This is the front half of the left shoulder of a toy robot, 100,000 a year. In mm from the roll axis, which runs fore and aft, as (outward, up): the back half's seam outline spans -2.9 to 13.7 and -12 to 21, with a 2 x 8 screw at (7.6, 3.6) and a 1.8 pin at (1.6, 15). A 2.0 steel pin on the axis ends 5.8 ahead of the seam and carries a 5.7 thick socket that leaves inward; the shoulder rolls 43 degrees in and 32 out on it. A 9.0 ball at (6.5, -6.6), on a 5.4 neck pointing down, must tilt 16 degrees all round and hold 2 mN m three times over. A small arm's 4.0 journal enters the outer face at height 16, with a 6.0 collar 3.6 inside.

Ball, journal and socket all lie on the seam, so a half shell can seat each with half a hole and come from a two-plate injection mould. The walls are ABS, 1.2 thick. The ball's seat must back its ribs firmly, but a solid one would put up to 4.7 of ABS between its 5.8 bore and the block's lower outer corner, four times the wall, which would sink the outer face and slow the cooling. So the seat is cored between the ribs, from the seam to the floor. A 1.2 wall arches over the ball and runs down its inner side; outward and below, the block's own walls close the core. A web, 0.8 wide at the floor and 0.7 at the ball, stands behind each rib and ties it to wall and floor. Webs give more than solid ABS, but if that cost half of the ball's 40 mN m, the 20 left would still exceed the 6 it needs.

Friction for the ball is the hard part. Four short ribs per shell stand on the diagonals, 45 degrees off the up and outward directions, so they resist turning about every axis. They pinch the ball by 0.06. The screw stands almost straight above the ball, and 1.6 ribs tie its post to the ball's seat and to the outer wall, so one screw clamps ball and journal. A conical mouth stops the neck at 16 degrees.

The slot for the socket clears 52 degrees in and 40 out, so its ends never touch the socket. A 5 mm post holds the roll pin's tip in a blind hole. The face steps from 7.6 to 9.0 deep in a raised L, with a strip beside it and a loop on top.

CAD program (FreeCAD, mm):

```python
"""Shoulder front left."""

import math
import FreeCAD as App
import Part
from FreeCAD import Vector

WALL = 1.2
DRAFT, FINE_DRAFT = 1, 0.6
PLAY = 0.2  # running fits
PILOT_D = 1.6
BOSS_D = 4.3
DOWEL_D = 1.8
DOWEL_SEAT_D = 4
BORE_PLAY, RIB_W, BORE_LEAD_IN = 0.15, 0.8, 0.3
JOURNAL_GRIP = 0.08
JOURNAL_D = 4
BEARING_L = 3.4
WEDGE_ANGLE = 55  # the small arm's journal lies on two ribs in each shell, this far to each side of the bearing's bottom
PIN_D = 2
PIN_HEAD_T = 0.4
ROLL_PIN_L = 14
BLOCK_IN, BLOCK_OUT, BLOCK_BOTTOM, BLOCK_TOP = -2.9, 13.7, -12, 21
BLOCK_RADII = (2.4, 3.5, 1.2, 1.2)
BLOCK_BASE, BLOCK_DEPTH, STEP_X, STEP_Z, STEP_TOP = 7.6, 9, 2.9, 3.7, 19.4
STRIP_X, STRIP_W, STRIP_RISE, STRIP_GROOVE = -0.5, 2.8, 1.8, 0.25
LOOP_X, LOOP_W, LOOP_H, LOOP_BAR = 6.7, 9.6, 5.4, 2.4
SOCKET_D = 5.7
ROLL_SLOT_IN = 52
ROLL_SLOT_OUT = 40
ROLL_POST_D = 5
BLOCK_SCREW, BLOCK_SCREW_L, BLOCK_DOWEL = (7.6, 3.6), 8, (1.6, 15)
BALL_X, BALL_Z, BALL_D, BALL_NECK_D, BALL_TILT = 6.5, -6.6, 9, 5.4, 16
BALL_SEAT_BORE = 5.8
BALL_RIB_Y = 2.8
BALL_GRIP = 0.06
SMALL_ARM_Z = 16
ROLL_PIN_SEAT = BLOCK_DEPTH - 2 * PIN_HEAD_T

ORIGIN = Vector(0, 0, 0)
OUTWARD = Vector(0, -1, 0)  # from the seam to the block's face


def tan(degrees):
    return math.tan(math.radians(degrees))


def disc(d, centre, start, end, taper):
    """A round prism at centre (x, z) from y = start to end, narrowing by taper."""
    x, z = centre
    r0, r1 = d / 2, d / 2 - abs(end - start) * tan(taper)
    if end > start:
        start, end, r0, r1 = end, start, r1, r0
    return Part.makeCone(r0, r1, start - end, Vector(x, start, z), OUTWARD)


def rect(u0, u1, v0, v1, r=0):
    """A rectangle with one corner radius, or four from the lower left anticlockwise."""
    radii = r if isinstance(r, tuple) else (r,) * 4
    return [(u, v, radius) for (u, v), radius in zip([(u0, v0), (u1, v0), (u1, v1), (u0, v1)], radii)]


def prism(corners, start, end, taper=0, edge=0):
    """An outline from y = start to end; its sides are drafted by taper, and its far edge is rounded.

    The corners (x, z, radius) are square and run anticlockwise.
    """
    shrink = abs(end - start) * tan(taper)
    points = [Vector(x, 0, z) for x, z, r in corners]
    faces, slants = [], []
    for i, (x, z, r) in enumerate(corners):
        before = (points[i] - points[i - 1]).normalize()
        after = (points[(i + 1) % len(points)] - points[i]).normalize()
        axis = before.cross(after)
        centre = points[i] + (after - before) * r
        first, last = [], []
        for y, inset in ((start, 0), (end, shrink)):
            inset *= -axis.y  # the radius of a hollow corner grows
            at = centre + Vector(0, y, 0)
            if r:
                first.append(at - after * (r - inset))
                last.append(at + before * (r - inset))
            else:
                first.append(at + (after - before) * inset)
                last.append(first[-1])
        if r:
            faces.append(Part.makeLine(*first).revolve(centre, axis, 90))
        slants.append((first, last))
    for (_, a), (b, _) in zip(slants, slants[1:] + slants[:1]):
        faces.append(Part.Face(Part.makePolygon([a[0], b[0], b[1], a[1], a[0]])))
    caps = []
    for y in (start, end):
        rim = [e for face in faces for e in face.Edges if abs(e.CenterOfMass.y - y) < 1e-6]
        caps.append(Part.Face(Part.Wire(Part.sortEdges(rim)[0])))
    shell = Part.Shell(faces + caps)
    shell.sewShape()
    solid = Part.Solid(shell)
    if solid.Volume < 0:
        solid.reverse()
    if edge:
        solid = solid.makeFillet(edge, [e for e in solid.Edges if abs(e.CenterOfMass.y - end) < 1e-6])
    return solid


def wedging_bore(x0, x1, z):
    """A bearing's bore between two shells; the flanks of its four ribs lie along and across the mould's pull."""
    r, angle, half = JOURNAL_D / 2, math.radians(WEDGE_ANGLE), RIB_W / JOURNAL_D
    y_half, z_half = r * math.cos(angle + half), r * math.sin(angle - half)
    base, along = Vector(x0, 0, z), Vector(1, 0, 0)
    # The cylinders' seams are turned away from the shell
    wide = Part.makeCylinder(r + BORE_PLAY / 2, x1 - x0, base, along).rotated(base, along, -90)
    tight = Part.makeCylinder(r - JOURNAL_GRIP / 2, x1 - x0, base, along).rotated(base, along, -90)
    upright = Part.makeBox(x1 - x0, 2 * y_half, 2 * JOURNAL_D, Vector(x0, -y_half, z - JOURNAL_D))
    level = Part.makeBox(x1 - x0, 2 * JOURNAL_D, 2 * z_half, Vector(x0, -JOURNAL_D, z - z_half))
    return upright.fuse(level).common(wide).fuse(tight).removeSplitter()


def shoulder_crown(inset=0):
    """The raised L on a shoulder block's face."""
    x0, x1, z0, z1 = BLOCK_IN + inset, BLOCK_OUT - inset, BLOCK_BOTTOM + inset, STEP_TOP - inset
    r = max(2.2 - inset, 0.8)
    return [(x0, z0, max(BLOCK_RADII[0] - inset, r)), (x1, z0, BLOCK_RADII[1] - inset), (x1, z1, r), (STEP_X + inset, z1, r),
            (STEP_X + inset, STEP_Z - inset, 0.5), (x0, STEP_Z - inset, r)]


def ball_room():
    """The room for the elbow's ball in one shell, with four short ribs on the diagonals."""
    room = Part.makeSphere((BALL_D + BORE_PLAY) / 2, ORIGIN, OUTWARD)
    rib = Part.makeBox(2 * BALL_D, BALL_D - BALL_RIB_Y, RIB_W, Vector(-BALL_D, -BALL_D, -RIB_W / 2))
    for angle in (45, -45):
        room = room.cut(rib.rotated(ORIGIN, OUTWARD, angle))
    return room.fuse(Part.makeSphere((BALL_D - BALL_GRIP) / 2, ORIGIN, OUTWARD))


def ball_seat(ball, r, floor):
    """The wall round the elbow's ball in one shell, with a web behind each of its four ribs; a solid seat would sink the block's face."""
    x, z = ball
    root, through, top = floor - 0.05, floor - 1, z + r / 2
    arch = disc(2 * r, ball, root, 0, FINE_DRAFT).common(prism(rect(BLOCK_IN, BLOCK_OUT, z, 0), root, 0, FINE_DRAFT))
    seat = arch.fuse(prism(rect(x - r + 0.1, BLOCK_OUT - 0.9, BLOCK_BOTTOM + 0.9, top, (1, 2.6, 0, r / 2)), root, 0, FINE_DRAFT))
    # Outward and below, the block's own walls close the core
    seat = seat.cut(disc(2 * (r - WALL), ball, 0, through, FINE_DRAFT))
    seat = seat.cut(prism(rect(x - r + 0.1 + WALL, BLOCK_OUT, BLOCK_BOTTOM, top - WALL, (0, 0, 0, r / 2 - WALL)), 0, through, FINE_DRAFT))
    # The webs end in the arch above the ball and in the block's walls below it
    web = prism(rect(-r - 0.9, r - WALL / 2, -RIB_W / 2, RIB_W / 2), root, 0, FINE_DRAFT)
    for angle in (45, 135):
        seat = seat.fuse(web.rotated(ORIGIN, OUTWARD, angle).translated(Vector(x, 0, z)))
    return seat.cut(disc(BALL_SEAT_BORE, ball, 0, through, FINE_DRAFT)).removeSplitter()


# Shell
floor = WALL - BLOCK_DEPTH
base_floor = WALL - BLOCK_BASE
front = prism(rect(BLOCK_IN, BLOCK_OUT, BLOCK_BOTTOM, BLOCK_TOP, BLOCK_RADII), 0, -BLOCK_BASE, DRAFT, 0.6)
front = front.fuse(prism(shoulder_crown(), 0, -BLOCK_DEPTH, DRAFT, 1.7)).removeSplitter()
front = front.cut(prism(rect(BLOCK_IN + WALL, BLOCK_OUT - WALL, BLOCK_BOTTOM + WALL, BLOCK_TOP - WALL, (1.1, 2.2, 0.8, 0.8)),
                        0, base_floor, DRAFT))
bearing = rect(BLOCK_OUT - BEARING_L - 0.3, BLOCK_OUT, SMALL_ARM_Z - JOURNAL_D - 0.3, BLOCK_TOP)
front = front.cut(prism(shoulder_crown(WALL + 0.4), base_floor, floor).cut(prism(bearing, base_floor, floor)))

# Loop
x0, x1, z0, z1 = LOOP_X - LOOP_W / 2, LOOP_X + LOOP_W / 2, BLOCK_TOP - 1.1, BLOCK_TOP + LOOP_H
loop = [(x0, z0, 0), (x0 + LOOP_BAR, z0, 0), (x0 + LOOP_BAR, z1 - LOOP_BAR, 0.5), (x1 - LOOP_BAR, z1 - LOOP_BAR, 0.5),
        (x1 - LOOP_BAR, z0, 0), (x1, z0, 0), (x1, z1, 2.2), (x0, z1, 2.2)]
front = front.fuse(prism(loop, 0, -1.4, edge=0.7)).removeSplitter()

# Roll: a post for the pin, and a slot that never meets the socket
# Both ways the block meets the robot's body first, at 43 degrees in and 32 out; forced further, it levers the socket off the peg that it is plugged onto.
r = SOCKET_D / 2
front = front.fuse(disc(ROLL_POST_D, (0, 0), floor - 0.05, -r - PLAY, FINE_DRAFT))
ends = [r / math.cos(math.radians(angle)) - BLOCK_IN * tan(angle) for angle in (ROLL_SLOT_IN, ROLL_SLOT_OUT)]
front = front.cut(prism(rect(BLOCK_IN - 1, BLOCK_IN + WALL + 0.5, -ends[0], ends[1]), 0, -r - PLAY))

# Ribs tie the screw's post to the outer wall and to the ball's seat
(x, z), ball, seat = BLOCK_SCREW, (BALL_X, BALL_Z), BALL_D / 2 + WALL - PLAY / 2
front = front.fuse(prism(rect(x, BLOCK_OUT - WALL + 0.2, z - 0.8, z + 0.8), floor - 0.1, 0, FINE_DRAFT))
front = front.fuse(prism(rect(x - 0.8, x + 0.8, BALL_Z + seat - 0.5, z), floor - 0.1, 0, FINE_DRAFT))

# Elbow swivel: the screw clamps the ball between eight ribs, some 40 N mm about any axis, and a conical mouth stops its tilt
front = front.fuse(ball_seat(ball, seat, floor)).removeSplitter()
centre = Vector(BALL_X, 0, BALL_Z)
front = front.cut(ball_room().translated(centre))
mouth, drop = BALL_NECK_D / 2 / math.cos(math.radians(BALL_TILT)), BALL_Z - BLOCK_BOTTOM + 1
mouth_cone = Part.makeCone(mouth, mouth + drop * tan(BALL_TILT), drop, centre, Vector(0, 0, -1))
# The cone's seam is turned away from the shell
front = front.cut(mouth_cone.rotated(centre, Vector(0, 0, 1), -90))

# Half a bearing, with two of its friction ribs, in a side wall that is thickened for it
front = front.fuse(prism(rect(BLOCK_OUT - BEARING_L, BLOCK_OUT - 0.8, SMALL_ARM_Z - JOURNAL_D, SMALL_ARM_Z + JOURNAL_D, 0.5),
                         base_floor - 0.1, 0, FINE_DRAFT)).removeSplitter()
front = front.cut(wedging_bore(BLOCK_OUT - BEARING_L - 1, BLOCK_OUT + 1, SMALL_ARM_Z))

# Strip
strip = rect(STRIP_X - STRIP_W / 2, STRIP_X + STRIP_W / 2, STEP_Z - 1.5, BLOCK_TOP - 0.2, 1.1)
crest = -BLOCK_BASE - STRIP_RISE
front = front.fuse(prism(strip, 0.8 - BLOCK_BASE, crest, edge=0.9)).removeSplitter()
z = STEP_Z - 1.5
tip = Vector(STRIP_X, crest + STRIP_GROOVE, z)
groove = Part.makePolygon([tip, Vector(STRIP_X - 1.5 * STRIP_GROOVE, crest, z), Vector(STRIP_X + 1.5 * STRIP_GROOVE, crest, z), tip])
front = front.cut(Part.Face(groove).extrude(Vector(0, 0, BLOCK_TOP - z)))

# Roll pin's bore
post_end = -SOCKET_D / 2 - PLAY
bore_end = ROLL_PIN_SEAT - ROLL_PIN_L - 0.6
front = front.cut(Part.makeCone(PIN_D / 2 + BORE_LEAD_IN, PIN_D / 2, BORE_LEAD_IN, Vector(0, post_end, 0), OUTWARD))
front = front.cut(Part.makeCylinder(PIN_D / 2, post_end - bore_end, Vector(0, post_end, 0), OUTWARD))

# Cored boss from the inside of the floor to the seam
front = front.fuse(disc(BOSS_D, BLOCK_SCREW, floor - 0.2, 0, FINE_DRAFT))
front = front.cut(disc(PILOT_D, BLOCK_SCREW, 0, -min(abs(floor) + 0.3, BLOCK_SCREW_L), FINE_DRAFT))

# Dowel seat
front = front.fuse(disc(DOWEL_SEAT_D, BLOCK_DOWEL, base_floor - 0.2, 0, FINE_DRAFT))
front = front.cut(disc(DOWEL_D + PLAY, BLOCK_DOWEL, 0, base_floor + 0.2, FINE_DRAFT))

result = front.removeSplitter().mirror(ORIGIN, Vector(1, 0, 0))
Part.show(result)
```
